- On a robot's upper arm, this part holds a cable clip so that the 26 mm harness sleeve leaves a round recess clear of its rim.
- Datum: an M6 screw standing up from the recess floor, at the origin, z upward.
- The recess wall passes 9 mm from the screw, in the direction (0.53, -0.85).
- The clip is held by one M6 screw. Its seat is centred at (-11, 30, 22) and tilted 45°, facing up and back toward the first screw.
- The sleeve's centre lies about 52 mm from the origin. Allow 50 N from the swinging loop, in any direction.
- Spray and dust; 400 pieces a year.

One bend turns a flat foot into the tilted seat, so this is a laser-cut strip of 5 mm S235, 26 mm wide, bent by 45° and zinc plated. The leg beyond the bend is 30 mm long.

Near the wall, the foot's edges lie 7 mm from the screw and its corner is rounded at the same 7 mm, which leaves 2 mm. The strip extends to the other side, where the clip sits 11 mm off the screw's line.

At 50 N and 52 mm the foot sees 2,600 N mm at its screw. Less the 6.6 mm hole, the section modulus there is 19.4 x 5² / 6 = 81 mm³, so the stress is 32 MPa. The 5 mm also gives the clip's M6 screw a through thread, with no nut behind it. Both holes are made after bending.

CAD program (build123d, mm):

```python
"""Elbow clip bracket."""

import math
from typing import NamedTuple
from build123d import *

STOCK = 3
LEAD = 0.5  # lead-in chamfers
SHEET, BEND_R = 1.5, 1.5  # defaults for thin sheet; this bracket sets its own
PITCH = {3: 0.5, 4: 0.7, 5: 0.8, 6: 1, 8: 1.25, 10: 1.5, 12: 1.75, 16: 2, 20: 2.5}
CLEAR = {3: 3.4, 4: 4.5, 5: 5.5, 6: 6.6, 8: 9, 10: 11, 12: 13.5, 16: 18}
ELBOW_CLIP_TILT = 45
TILTER_T, TILTER_W, TILTER_EDGE, TILTER_FOOT, TILTER_LEG, TILTER_CLIP_AT = 5, 26, 7, 10, 30, (-11, 22)  # this bracket, about its screw; the clip on its leg


def top(x, y, z):
    return Location((x, y, z))


class Holes(NamedTuple):
    """Holes of one size: "drill", "tap" or "ream". A blind one ends in the drill's point, past its depth."""
    name: str
    places: list
    d: float
    depth: float
    kind: str = "drill"
    through: bool = True
    fine: float = 0

    @property
    def pitch(self):
        return self.fine or PITCH[self.d]

    @property
    def drill(self):
        return round(self.d - self.pitch + 0.01, 1) if self.kind == "tap" else round(self.d - 0.2, 1) if self.kind == "ream" else self.d

    @property
    def drilled(self):
        return self.depth + (2.5 * self.pitch if self.kind == "tap" else 1.5 if self.kind == "ream" else 0)


class Seat(NamedTuple):
    """Round seats with a flat floor. over: the metal above their face; cored: what is open as cast; fit: it centres something."""
    name: str
    places: list
    d: float
    depth: float = 0
    over: float = 0
    cored: float = 0
    lead: float = 0
    fit: bool = False


class Pocket(NamedTuple):
    name: str
    place: Location
    long: float
    wide: float
    corner: float
    depth: float
    over: float = 0


class Flat(NamedTuple):
    """A face that is milled right across."""
    name: str
    place: Location
    long: float
    wide: float
    over: float = STOCK


class Frame(NamedTuple):
    """A square face that is milled round a square land."""
    name: str
    place: Location
    inner: float
    outer: float
    over: float


class Notch(NamedTuple):
    """A slot with a round end at its place, which runs out along x."""
    name: str
    place: Location
    long: float
    wide: float
    depth: float
    over: float = 0


def tapped(name, places, m, depth, through=False, fine=0):
    return Holes(name, places, m, depth, "tap", through, fine)


def clearance(name, places, m, depth):
    return Holes(name, places, CLEAR[m], depth)


def turned(points):
    """The solid of a profile (radius, z) about z."""
    with BuildPart() as solid:
        with BuildSketch(Plane.XZ):
            with BuildLine():
                Polyline(*points, close=True)
            make_face()
        revolve(axis=Axis.Z)
    return solid.part


def hole_profile(f):
    r = f.d / 2
    if isinstance(f, Seat):
        mouth = [(r + f.lead, f.over), (r + f.lead, 0), (r, -f.lead)][not f.over:] if f.lead else [(r, f.over)]
        return [(0, f.over), *mouth, (r, -f.depth), (0, -f.depth)]
    mouth = [(r + LEAD, 0), (r, -LEAD)] if f.kind == "ream" else [(r, 0)]
    if f.through:
        return [(0, 0), *mouth, (r, -f.depth), (0, -f.depth)]
    core = [(f.drill / 2, -f.depth), (f.drill / 2, -f.drilled)] if f.kind != "drill" else []
    return [(0, 0), *mouth, (r, -f.depth), *core, (0, -f.drilled - f.drill / 2 * math.tan(math.radians(20)))]


def cutters(f):
    if isinstance(f, (Holes, Seat)):
        cutter = turned(hole_profile(f))
        return [place * cutter for place in f.places]
    with BuildPart() as cutter:
        with BuildSketch(Plane(f.place).offset(f.over)):
            if isinstance(f, Pocket):
                RectangleRounded(f.long, f.wide, f.corner)
            elif isinstance(f, Flat):
                Rectangle(f.long, f.wide)
            elif isinstance(f, Notch):
                with Locations((f.long / 2, 0)):
                    SlotCenterToCenter(f.long, f.wide)
            elif isinstance(f, Frame):
                Rectangle(f.outer, f.outer)
                Rectangle(f.inner, f.inner, mode=Mode.SUBTRACT)
            else:
                Circle(f.outer / 2)
                Circle(f.inner / 2, mode=Mode.SUBTRACT)
        extrude(amount=-f.over - getattr(f, "depth", 0))
    return [cutter.part]


def machine(*features):
    """Cuts faces, seats, pockets and holes from the part that is being built."""
    for f in features:
        add(cutters(f), mode=Mode.SUBTRACT)


class Panel(NamedTuple):
    """A flat of a bent piece: its corners, and the flaps that hang on it."""
    points: list
    flaps: tuple = ()


class Flap(NamedTuple):
    """A bend along a to b, with its panel on the left: that panel's x runs from a to b, its y away from the bend."""
    a: tuple
    b: tuple
    panel: Panel
    angle: float = 90

    @property
    def edge(self):
        return Pos(*self.a) * Rot(0, 0, math.degrees(math.atan2(self.b[1] - self.a[1], self.b[0] - self.a[0])))

    def beyond(self, t, r):
        """Where its panel lies once it is bent."""
        middle = Pos(0, 0, t + r if self.angle > 0 else -r)
        return self.edge * middle * Rot(self.angle, 0, 0) * middle.inverse()


class Blank(NamedTuple):
    """A bent piece: its first panel, the place of that panel's underside, thickness and inside radius."""
    panel: Panel
    place: Location
    t: float = SHEET
    r: float = BEND_R


def square(x0, x1, y0, y1):
    return [(x0, y0), (x1, y0), (x1, y1), (x0, y1)]


def polygon(points):
    return Face(Wire.make_polygon(points))


def fold(panel, place, t, r):
    """Adds a panel, its bends and its flaps to the part that is being built."""
    extrude(place * polygon(panel.points), amount=t, dir=Plane(place).z_dir)
    for flap in panel.flaps:
        edge = place * flap.edge
        hinge = Axis((edge * Pos(0, 0, t + r if flap.angle > 0 else -r)).position, Plane(edge).x_dir * math.copysign(1, flap.angle))
        revolve(edge * Rot(90, 0, 0) * polygon(square(0, math.dist(flap.a, flap.b), 0, t)), hinge, abs(flap.angle))
        fold(flap.panel, place * flap.beyond(t, r), t, r)


TILTER_SIDES = (TILTER_EDGE - TILTER_W, TILTER_EDGE)
TILTER_FLAP = Flap(*[(x, TILTER_FOOT) for x in TILTER_SIDES], Panel(square(0, TILTER_W, 0, TILTER_LEG)), ELBOW_CLIP_TILT)
TILTER = Blank(Panel(square(*TILTER_SIDES, -TILTER_EDGE, TILTER_FOOT), (TILTER_FLAP,)), Pos(), TILTER_T, TILTER_T + 1)
TILTER_CLIP_ON = TILTER_FLAP.beyond(TILTER.t, TILTER.r) * top(TILTER_CLIP_AT[0] - TILTER_SIDES[0], TILTER_CLIP_AT[1], TILTER_T)
TILTER_HOLES = [clearance("screw hole", [top(0, 0, TILTER_T)], 6, TILTER_T), tapped("thread for the clip", [TILTER_CLIP_ON], 6, TILTER_T, True)]


def clip_bracket_blank():
    with BuildPart() as blank:
        fold(*TILTER)
        fillet(blank.edges().filter_by(Axis.Z).group_by(Axis.Y)[0], TILTER_EDGE)
    return blank.part


with BuildPart() as bracket:
    add(clip_bracket_blank())
    machine(*TILTER_HOLES)

result = bracket.part
```
